Needed: the face of a sloping control panel, around a rocker switch and a bank of number wheels that snap in from the front. It can be wiped with ethanol. The cover's openings behind it are 14 mm wide and 24 high for the rocker, 50.5 x 22 for the wheels, on the same centres; the switches' frames cover their cut edges. 500 a year.

From the lower left corner of a flat bed 157 x 33.5 mm, 0.5 mm deep, corners 3.5 mm:
- rocker switch centred at x 71.5, y 15.5. Its frame is 16 mm wide and 26 high, the body behind it 13.7 x 23.7. Snap barbs at left and right reach 7.5 mm from its centre.
- number wheels centred at x 122.5, y 15.5. Frame 52.5 x 24 mm, body 50.2 x 21.7, barbs at left and right reaching 25.75 mm from the centre.

The barbs must grip the cover behind, not this part, and both frames must hide its edges.

It is a flat label with two windows, so I laser-cut it from 0.5 mm PET film, which fills the bed's depth and needs no die. The outline is 156 x 32.5 mm with 3 mm corners, leaving 0.5 mm all round for the glue-down.

The barbs decide the windows' widths. At 15.2 and 51.7 mm the openings are 0.1 mm a side wider than the barbs, so these pass the film without catching and spring out behind the cover. The frames still overlap the film by 0.4 mm at left and right.

In height nothing snaps, so the windows are 24 and 22 mm. That clears the bodies by 0.15 mm and tucks 1 mm of film under the frames. The narrowest strip left, below the rocker's window, is 3 mm, wide enough to handle and to stick down.

The bed's edge doesn't place the film well enough for these gaps. Glued down 0.5 mm off, it would stand 0.35 mm in a body's way, or end 0.1 mm short of a frame's edge. So it is glued down round two stepped plugs that fit the cover's openings and the film's windows and keep it within 0.1 mm; they come out before the switches go in.

The model, in build123d:

```python
"""Digit overlay. Its face is z = 0; the bed's lower left corner lies at x -5.5, y 3."""

from build123d import *

FILM = 0.5
OVERLAY_X = (-5, 151)
DIGIT_OVERLAY_Y = (3.5, 36)
ROCKER_AT = (66, 18.5)
ROCKER_L = 26
ROCKER_W = 16
DIGITS_AT = (117, 18.5)
DIGITS_L = 52.5
DIGITS_W = 24
CUT = Mode.SUBTRACT


def rect(x, y, radius=0, mode=Mode.ADD):
    """A rectangle from x[0] to x[1] and from y[0] to y[1]."""
    with Locations((sum(x) / 2, sum(y) / 2)):
        size = abs(x[1] - x[0]), abs(y[1] - y[0])
        RectangleRounded(*size, radius, mode=mode) if radius else Rectangle(*size, mode=mode)


def switch_windows(mode=Mode.ADD, rim=1):
    with Locations(ROCKER_AT):
        Rectangle(ROCKER_W - 2 * rim, ROCKER_L - 2, mode=mode)
    with Locations(DIGITS_AT):
        Rectangle(DIGITS_L - 2 * rim, DIGITS_W - 2, mode=mode)


with BuildPart() as overlay:
    with BuildSketch():
        rect(OVERLAY_X, DIGIT_OVERLAY_Y, 3)
        switch_windows(CUT, 0.4)
    extrude(amount=-FILM)

result = overlay.part
```
